Needed: 300 a year of the piece that joins a servo motor to the back of a greased strain wave reducer in a robot's shoulder.

- Datum: common axis and the reducer's rear face.
- Reducer: bore 90 mm, 5 mm deep; four M5 threads on a 100 mm circle, at 22.5° to the motor's sides. Its wave generator's hub, 32 mm diameter, stands out 2 mm to the rear.
- Motor: face 14 mm behind the reducer's, 80 mm square with corners rounded to 106 mm across, pilot 70 × 3 mm, M6 screws on a 90 mm circle at 45° that reach 8 mm into the piece. Mass 2.75 kg, torque up to 7 N m. Its plugs stand out 12 mm from the middle of one side, 24 mm wide together. Its shaft has an oil seal.
- Motor and piece must come out together to the rear, through a 112 mm bore.
- Grease must not leak, in any position of the arm.

The motor shaft must run true to the reducer, so both pilots belong on one turned part. I choose 6061, which turns quickly and is ample for 7 N m.

The disc is 111 mm across, to pass the 112 mm bore, and 14 mm thick. A 4.8 mm spigot, 0.04 mm under the reducer's 90 mm bore, centres it. On the other side a recess 3.5 mm deep takes the motor's pilot without bottoming. The 36 mm centre hole leaves 2 mm round the hub.

For the grease, the spigot has a groove 2 mm wide and 1.15 mm deep for a 1.5 mm O-ring, which is squeezed by about a fifth. The motor's face goes on over a wipe of sealant, and the motor's own oil seal closes the way along its shaft. The M6 threads are blind and leave about 1 mm under the drill's point.

The M5 screws go through plain holes. At 22.5° their heads lie about 2 mm outside the square motor, so a key reaches them with the motor in place.

CAD program (OpenSCAD, mm):

```openscad
// Motor flange of the shoulder (J2). The motor's face is z = 0; +z points to the reducer, whose rear face is z = 14.

$fn = 192;
eps = 0.01;

LEAD = 0.5;   // lead-in chamfer of seats and spigots
SLIP = 0.04;  // a spigot's play in its seat, off the spigot

// Servo
servo_pilot = 70;
servo_boss = 3;
servo_bolts_d = 90;
servo_bolts_m = 6;
servo_bolts_pitch = 1;
servo_bolts_drill = 5;
servo_bolts_length = 16;
servo_bolts_grip = 8;

// Adapter
BESIDE_PLUG = 22.5;  // a key reaches these screws past the motor's plug, so motor and flange come out together
adapter_d = 111;
adapter_t = 14;
adapter_spigot = 90;
adapter_hub = 32;
adapter_bolts_d = 100;
adapter_bolts_clear = 5.5;
adapter_bolts_grip = 14;

SPIGOT_L = 5;
GLAND_W = 2;
GLAND_DEPTH = 1.15;

module ring(d, n, start = 0)
    for (k = [0 : n - 1])
        rotate([0, 0, start + 360 * k / n]) translate([d / 2, 0, 0]) children();

// A frame at this height that looks down
module under(z)
    translate([0, 0, z]) rotate([180, 0, 0]) children();

// Threads at their major diameter; blind ones end in the tap drill's point.
module tapped(m, pitch, drill_d, length, grip) {
    // How deep the tap and the drill's full diameter go for these screws.
    run_out = 1.7 * pitch;
    tap = round(10 * (length - grip + run_out)) / 10;
    drill = round(10 * (tap + run_out)) / 10;
    r = drill_d / 2;
    rotate_extrude()
        polygon([[0, -drill - 0.6 * r], [r, -drill], [r, -tap],
                 [m / 2, -tap], [m / 2, eps], [0, eps]]);
}

// Clearance holes in the piece that lies on this face
module cleared(clear, grip)
    translate([0, 0, -eps]) cylinder(d = clear, h = grip + 2 * eps);

module adapter_profile() {
    r = adapter_d / 2;
    s = (adapter_spigot - SLIP) / 2;
    t = adapter_t;
    pilot = servo_pilot / 2;
    hole = adapter_hub / 2 + 2;
    g0 = t + 1;
    end = t + SPIGOT_L - 0.2;
    polygon([
        [hole, servo_boss + 0.5], [pilot, servo_boss + 0.5],
        [pilot, LEAD], [pilot + LEAD, 0],
        [r, 0], [r, t], [s, t],
        [s, g0], [s - GLAND_DEPTH, g0],
        [s - GLAND_DEPTH, g0 + GLAND_W], [s, g0 + GLAND_W],
        [s, end - LEAD], [s - LEAD, end], [hole, end]
    ]);
}

module flange()
    difference() {
        rotate_extrude() adapter_profile();
        under(0)
            ring(servo_bolts_d, 4, 45)
                tapped(servo_bolts_m, servo_bolts_pitch, servo_bolts_drill,
                       servo_bolts_length, servo_bolts_grip);
        under(adapter_t)
            ring(adapter_bolts_d, 4, BESIDE_PLUG)
                cleared(adapter_bolts_clear, adapter_bolts_grip);
    }

flange();
```
